Four of these guide an arched cradle made of two aluminium plates. Each must carry both plates' edges and keep them from wandering sideways. Datum: the roller's axis and its mid-length. The plates are 1.9 mm thick and lie from 20.5 to 22.4 mm on either side of the middle. The track edges run 7.25 mm from the axis. At one side, between 9.5 and 11.4 mm from the middle, a gear rim passes with its teeth 7 mm from the axis.

The roller turns on a fixed 5.1 mm axle with a 5 x 8 x 2.5 mm ball bearing at each end, where the axle is turned down to 4.98 mm over its last 5 mm. Legs stand 25 mm either side of the middle, with a 0.5 mm shim inside each. One roller carries up to 60 N, at worst all of it from one plate. It runs dry, from 0 to 40 °C, outdoors. 1,600 a year.

Acetal runs dry and quietly on an aluminium edge, and it turns well from bar. Both plates ride in grooves of one piece, so they stay in step.

Each groove is 14.5 mm in diameter and 1 mm deep. Its outer flank stands 0.2 mm from the plate and its inner one 0.3 mm, so the outer flanks do the guiding.

The rims are 16.5 mm in diameter. Carried straight through, they would reach 8.25 mm from the axis and hit the gear rim at 7. The middle therefore narrows to 7.6 mm. I do this symmetrically, so the roller fits either way round. The loads act only 1.7 mm from the bearings' centres: 60 x 1.7 / 30 mm³ = 3.4 MPa in the waist.

Bearing seats of 7.94 mm give a light press fit, and the 5.6 mm bore clears the axle. The length is 48.7 mm, which leaves 0.15 mm at each end. Over 20 K acetal outgrows the aluminium axle by about 0.07 mm, so it never jams.

CAD program (build123d, mm):

```python
"""Roller."""

from build123d import *

THICK = 1.9
LEAD_IN = 0.3
LEG_Y = 25
ROLLER_D, ROLLER_GROOVE_D, ROLLER_WAIST_D, ROLLER_BORE = 16.5, 14.5, 7.6, 5.6
ROLLER_CONE, ROLLER_CONE_R = (10, 17), (4, 2)
AXLE_HALF = LEG_Y
SHIM_T = 0.5
ROLLER_BEARING, ROLLER_SEAT_D, ROLLER_RELIEF = (5, 8, 2.5), 7.94, (7, 6)  # MR85ZZ
ROLLER_FLOAT = 0.15  # at each end: the bearings slide on the axle as the acetal grows, 0.11 in 30 K
ROLLER_HALF = AXLE_HALF - SHIM_T - ROLLER_FLOAT
CRADLE_Y = 20.5
CRADLE_OUT = CRADLE_Y + THICK
ROLLER_GROOVE = (CRADLE_Y - 0.3, CRADLE_OUT + 0.2)  # the outer flanks guide the cradle


def outline(*corners):
    """A face through corners (x, y, fillet, point on the arc to the next corner); the last two may be left off."""
    edges = [Edge.make_three_point_arc(a[:2], a[3], b[:2]) if len(a) > 3 else Edge.make_line(a[:2], b[:2]) for a, b in zip(corners, corners[1:] + corners[:1])]
    with BuildSketch() as face:
        add(Face(Wire(edges)))
        for corner in corners:
            if len(corner) > 2 and corner[2]:
                fillet(face.vertices().sort_by_distance((*corner[:2], 0))[0], corner[2])
    return face.sketch


def turned(*profile):
    """The half section (radius, z) of a round piece, to revolve about Z."""
    return Plane.XZ * outline(*profile)


rim, groove, seat, relief = ROLLER_D / 2, ROLLER_GROOVE_D / 2, ROLLER_SEAT_D / 2, ROLLER_RELIEF[0] / 2
shoulder = ROLLER_HALF - ROLLER_BEARING[2]
near, far = ROLLER_GROOVE
half = [(ROLLER_WAIST_D / 2, ROLLER_CONE[0], ROLLER_CONE_R[0]), (rim, ROLLER_CONE[1], ROLLER_CONE_R[1]), (rim, near), (groove, near), (groove, far), (rim, far), (rim, ROLLER_HALF - LEAD_IN), (rim - LEAD_IN, ROLLER_HALF),
        (seat + LEAD_IN, ROLLER_HALF), (seat, ROLLER_HALF - LEAD_IN), (seat, shoulder), (relief, shoulder), (relief, shoulder - ROLLER_RELIEF[1]), (ROLLER_BORE / 2, shoulder - ROLLER_RELIEF[1])]
with BuildPart() as roller:
    revolve(turned(*half, *[(r, -z, *rest) for r, z, *rest in half[::-1]]), Axis.Z)

result = roller.part
```
